The hollow pedestal of a work table has an opening for access, which must be closed against foam dust.

- Datum: the centre of the opening, on the panel's outer face.
- The opening is 250 mm wide and 380 mm high, in a 6 mm steel panel.
- M6 threads go through the panel at x = ±145 with y = 0 and ±211, and at x = 0 with y = ±211: eight in all.
- Posts stand out in front of the panel on both sides, 326 mm apart.
- The floor plate is 252 mm below the centre.
- Opened a few times a year with a hex key. No load but a kick.
- 100 a year.

Opened so rarely, this needs neither hinge nor latch: a flat sheet on eight screws closes the hole and can be put aside. It is laser-cut from 2 mm DC01 and painted. At 2.2 kg one hand holds it while the other starts the first screw.

The outline follows from its neighbours. At 314 mm wide it leaves 6 mm to each post, so it goes on without scraping paint. At 446 mm high it laps the opening by 33 mm above and below, and by 32 mm at the sides. The screws run along that lap, 12 mm from the sheet's edge. They are at most 211 mm apart, which keeps a thin flat sheet down on the panel without folded edges.

The holes are 6.6 mm, and the corners are rounded by 4 mm so that they do not cut hands.

CAD program (CadQuery, mm):

```python
"""Door."""

import cadquery as cq

CLEARANCE = {3: 3.4, 4: 4.5, 5: 5.5, 6: 6.6, 8: 9, 10: 11, 12: 13.5, 16: 17.5, 20: 22}

DOOR = (314, 446)
DOOR_T = 2
DOOR_EDGE = 12

DOOR_SCREWS = [(i * (DOOR[0] / 2 - DOOR_EDGE), j * (DOOR[1] / 2 - DOOR_EDGE)) for i in (-1, 0, 1) for j in (-1, 0, 1) if i or j]

result = (
    cq.Workplane("XY")
    .box(DOOR[0], DOOR[1], DOOR_T, centered=(True, True, False))
    .edges("|Z")
    .fillet(4)
    .faces(">Z")
    .workplane(origin=(0, 0, DOOR_T))
    .pushPoints(DOOR_SCREWS)
    .hole(CLEARANCE[6])
)
```
